Three power devices on a mains board need cooling: a bridge rectifier (8 W), a transistor (5 W) and a diode (2 W). Datum: z up from the board, y = 0 at the devices' backs, with the devices on the +y side, x from the unit's front panel.

Their M3 screws are at x 57, 74 and 85.5, all at z 15.5. The bodies reach up to z 18.9. The leads enter the board 2.5 mm in front of the backs, with pads about 2.4 across. The sink is tied to the primary's return: it is live at 340 V against the earthed case, and some of the leads differ from it by up to 390 V, so keep 3 mm from any pad. M3 screws come up through the board at x 44 and 91, y -4.5. An insulating film hangs at z 31.7, and another live sink begins at x 96. Air flows along x at about 2 m/s. Aim for a rise near 60 K. Yearly need: 60,000.

Air along x suits an extrusion: one section in aluminium 6063, sawn to 53 mm, then drilled and tapped. It stands 30.5 high, 1.2 below the film.

A 5 mm spine carries the devices. Nine fins, 1 thick, reach 6 mm behind it, and four more stand on the front, the lowest 1.6 mm above the device bodies. The outline is about 210 mm long, so the surface is 11,100 mm². With some 23 W/m²K at 2 m/s, 15 W gives about 60 K, to be confirmed by test.

The back fins leave a 4 mm gap at z 15.5, so the tapped holes come out between them.

Below z 5 the front face steps back by 2 mm. That puts the foot 4.5 from the leads, or 3.3 from their pads; a straight spine would leave only 1.3. The foot is as thick as the spine and takes the two board screws in holes 9 deep.

The model, in FreeCAD:

```python
"""Long heat sink."""

import FreeCAD as App
import Part
from FreeCAD import Vector

SPINE = 5
SINK_H = 30.5
FIN = 6
FIN_T = 1
FIN_TOPS, FOOT_HOLE = (4.5, 7.5, 10.5, 13.5, 18.5, 21.5, 24.5, 27.5, SINK_H), 9
SETBACK, SETBACK_H = 2, 5  # the live sink's foot stands back, 3.3 from the nearest pad
DEVICE_Z = 15.5
MAINS_SINK = {"from": 41, "to": 94, "feet": [44, 91], "devices": [57, 74, 85.5]}


def sink_profile(start, length):
    """Across y and z; the devices' face is y = 0."""
    spine = Part.makeBox(
        length, SPINE, SINK_H - SETBACK_H, Vector(start, -SPINE, SETBACK_H)
    )
    foot = Part.makeBox(
        length, SPINE, FIN_TOPS[2], Vector(start, -SETBACK - SPINE, 0)
    )
    fins = [
        Part.makeBox(length, FIN, FIN_T, Vector(start, -SPINE - FIN, z - FIN_T))
        for z in FIN_TOPS
    ]
    fins += [
        Part.makeBox(length, FIN, FIN_T, Vector(start, 0, z - FIN_T))
        for z in FIN_TOPS[-4:]
    ]
    body = spine.multiFuse([foot] + fins).removeSplitter()
    long_edges = [e for e in body.Edges if abs(e.Length - length) < 1e-6]
    return body.makeFillet(0.4, long_edges)


sink = MAINS_SINK

device_holes = [
    Part.makeCylinder(1.5, SPINE, Vector(x, 0, DEVICE_Z), Vector(0, -1, 0))
    for x in sink["devices"]
]
foot_holes = [
    Part.makeCylinder(1.5, FOOT_HOLE, Vector(x, -SETBACK - SPINE / 2, 0))
    for x in sink["feet"]
]

result = sink_profile(sink["from"], sink["to"] - sink["from"])
for hole in device_holes + foot_holes:
    result = result.cut(hole)

Part.show(result)
```
